Needed: a dust cover for the encoder at the rear of a 25 mm square motor, 1,500 a year. Distances run rearward from its seat on the metal shield, heights from the shaft's axis; angles anticlockwise from the front, cable side at 90°.

- Shield: register 22.2 mm across and 0.8 mm high; M2 threads on a 28 mm circle at 45° and 225°; open notches at 135° and 315°, to be shut
- Encoder board: a cross with arms 11.8 mm wide, 20.8 mm across, 14.6 mm high on the cable side, rear face at 7.6 mm, screw heads to 9.6 mm
- A 9 mm wide plug goes in from the cable side, cover on
- A separate wire cap, 25 mm wide, seats at height 15.5 mm; its apron hangs down to 12.6 mm just ahead of the cover and shuts the front above the shield; two 1.6 mm thread-forming screws, 10 mm either side, at 2.8 mm
- A turning air adapter passes the rear: 7 mm across from 9.5 to 13.5 mm, then 10 mm
- Keep out a 1 mm wire

The shape is a box with a chimney, which suits moulding. Glass-filled PBT holds its size and takes thread-forming screws.

The cover is 12.5 mm long with 1.5 mm walls. Inside and outside taper the same way by 1 degree, so the wall stays even. A 22.4 mm recess drops over the shield's register.

On the cable side the inside opens into a neck 13 mm wide, through which the plug is pushed home. Its top is flat at 15.5 mm for the wire cap, with 1.3 mm pilot holes. A slide in the tool forms this top. Beside the neck the plastic is thicker than 1.5 mm: 2.8 mm at the rear, and 6 mm in the two blocks that take the cap's screws. Voids in these blocks would weaken the threads, so the first mouldings must be cut open there.

Of the four corner ears, two carry the cover's screws, with their heads sunk to 5.7 mm from the seat. The other two only shut the shield's notches, and are cored out to avoid thick plastic.

The adapter passes an 8 mm hole with 0.5 mm all round. A rim of 10.8 mm bore then overlaps its 10 mm part by 1.2 mm, so dust has to turn a corner.

The model, in build123d:

```python
"""Encoder cover.

z = 0 is the seat on the shield, and the cover runs rearward to -z; y is the height from the shaft's axis, toward the cables.
The X_ values lie along the shaft, counted from the motor's front face.
"""

from math import cos, radians, sin
from build123d import *

DRAFT = 1
ROOT_R = 0.4
M2_CLEAR = 2.4
FRAME, FRAME_R = 25, 2
FRONT_L, HOUSING_L, REAR_L, COVER_L = 4.5, 51.5, 5, 12.5
X_HOUSING = -FRONT_L - HOUSING_L
X_COVER = X_HOUSING - REAR_L
CORNER_PCD = 28
MOUNT_DIAGONAL, SCREW_DIAGONAL = 135, 45
NOTCH = 5.5
NOTCH_R = 4.5
COVER_SPIGOT_D, COVER_SPIGOT_L = 22.2, 0.8
COVER_REGISTER = (COVER_SPIGOT_D + 0.2, COVER_SPIGOT_L + 0.2)
SHAFT_HOLE = 8  # passes the air adapter's 7 mm part
BOARD_R = 1
HUMP_W, HUMP_TOP, HUMP_R, HUMP_FACET, COVER_EDGE = 18.6, 17.8, 1, 4, 0.6
TOWER_L, TOWER_TOP, TOWER_R, EAR_L, EAR_NOTCH, EAR_NOTCH_R = 6, 15.5, 1, 5.7, 4.8, 2.2
COVER_WALL = 1.5
NECK_W = 13
BLIND_EAR_R = 5.3
BOSS_D, BOSS_ID, BOSS_L = 13, 10.8, 2.2
X_CAP_SCREW, CAP_SCREW_Y = -63.8, 10
CAP_PILOT = 1.3
CAP_PILOT_L = 3.9
UP = (Align.CENTER, Align.CENTER, Align.MIN)


def rod(d, z0, z1, mode=Mode.ADD):
    """A round step on the z axis of the piece being built."""
    with Locations((0, 0, min(z0, z1))):
        Cylinder(d / 2, abs(z1 - z0), align=UP, mode=mode)


def bore(d, z0, z1):
    rod(d, z0, z1, Mode.SUBTRACT)


def polar(r, angle):
    return r * cos(radians(angle)), r * sin(radians(angle))


def diagonal(angle, pcd=CORNER_PCD):
    """Two opposite places on a diagonal of the frame."""
    return [polar(pcd / 2, angle), polar(pcd / 2, angle + 180)]


def corner_notches(angle, inner=FRAME / 2 - NOTCH, r=NOTCH_R):
    """Two opposite corners, from inner outward; by default, the shield's notches."""
    with BuildSketch() as notches:
        with PolarLocations((inner + FRAME / 2) * 2**0.5, 2, angle, rotate=False):
            RectangleRounded(FRAME, FRAME, r)
    return notches.sketch


def cross(width, top, neck, blind_r):
    """A square drawn out to top, less the cover's four ears, which leave arms as wide as the neck."""
    with BuildSketch() as outline:
        with Locations((0, -width / 2)):
            Rectangle(width, width / 2 + top, align=(Align.CENTER, Align.MIN))
        add([corner_notches(SCREW_DIAGONAL, neck / 2, BOARD_R), corner_notches(MOUNT_DIAGONAL, neck / 2, blind_r)], mode=Mode.SUBTRACT)
        fillet(outline.vertices().filter_by(lambda v: min(abs(abs(v.X) - width / 2), abs(v.Y + width / 2), abs(v.Y - top)) < 0.01), BOARD_R)
    return outline.sketch


def cover_room():
    """The inside of the encoder cover: the frame less its wall and four ears, and a neck up to the wire cap."""
    with BuildPart() as room:
        extrude(cross(FRAME - 2 * COVER_WALL, HUMP_TOP - COVER_WALL, NECK_W, BLIND_EAR_R), amount=COVER_WALL - COVER_L, taper=DRAFT)
        fillet(room.faces().sort_by(Axis.Z)[0].edges(), ROOT_R)
    return room.part


def ear_cores():
    """The holes that keep the blind ears' walls even."""
    with BuildPart() as cores:
        with BuildSketch(), Locations(*diagonal(MOUNT_DIAGONAL)):
            Circle(M2_CLEAR / 2)
        extrude(amount=COVER_WALL - COVER_L, taper=DRAFT)
    return cores.part


def tower_blend():
    """What the blend takes off the tower's front edge, and the wire cap fills; the edge is the y axis."""
    with BuildPart() as blend:
        Box(TOWER_R, FRAME, TOWER_R, align=(Align.MAX, Align.CENTER, Align.MAX))
        with Locations((-TOWER_R, 0, -TOWER_R)):
            Cylinder(TOWER_R, FRAME, rotation=(90, 0, 0), mode=Mode.SUBTRACT)
    return blend.part


room, cores, blend = cover_room(), ear_cores(), Plane((0, TOWER_TOP, 0), x_dir=(0, 0, 1), z_dir=(0, 1, 0)) * tower_blend()
with BuildPart() as cover:
    with BuildSketch():
        RectangleRounded(FRAME, FRAME, FRAME_R)
        with Locations((0, HUMP_TOP / 2)):
            RectangleRounded(HUMP_W, HUMP_TOP, HUMP_R)
    extrude(amount=-COVER_L, taper=DRAFT)
    fillet(cover.faces().sort_by(Axis.Z)[0].edges(), COVER_EDGE)
    for side in (-1, 1):
        corner, out = Vector(side * HUMP_W / 2, HUMP_TOP, -COVER_L), Vector(side, 1, -1)
        split(bisect_by=Plane(corner - out * HUMP_FACET / 3, z_dir=out), keep=Keep.BOTTOM)
    with BuildSketch():  # tower under the wire cap
        Rectangle(FRAME, HUMP_TOP, align=(Align.CENTER, Align.MIN))
    extrude(amount=-TOWER_L, taper=DRAFT)
    with Locations((0, TOWER_TOP, -TOWER_L)):
        Box(2 * FRAME, FRAME, FRAME, align=(Align.CENTER, Align.MIN, Align.MIN), mode=Mode.SUBTRACT)
    rod(BOSS_D, -COVER_L, -COVER_L - BOSS_L)
    bore(BOSS_ID, -COVER_L, -COVER_L - BOSS_L)
    add([room, cores, blend], mode=Mode.SUBTRACT)
    bore(COVER_REGISTER[0], 0, -COVER_REGISTER[1])
    bore(SHAFT_HOLE, 0, -COVER_L)
    inner = FRAME / 2 - EAR_NOTCH
    with BuildSketch(Plane.XY.offset(-EAR_L)):  # room for the screw heads
        with Locations((-inner, -inner)):
            RectangleRounded(FRAME, FRAME, EAR_NOTCH_R, align=(Align.MAX, Align.MAX))
        with Locations((inner, inner)):
            RectangleRounded(FRAME, EAR_NOTCH + 0.4, EAR_NOTCH_R, align=(Align.MIN, Align.MIN))
    extrude(amount=-COVER_L, taper=-DRAFT, mode=Mode.SUBTRACT)
    with Locations(*diagonal(SCREW_DIAGONAL)):
        bore(M2_CLEAR, 0, -COVER_L)
    with Locations(*[Pos(side * CAP_SCREW_Y, TOWER_TOP, X_CAP_SCREW - X_COVER) * Rot(90, 0, 0) for side in (-1, 1)]):
        bore(CAP_PILOT, 0, CAP_PILOT_L)

result = cover.part
```
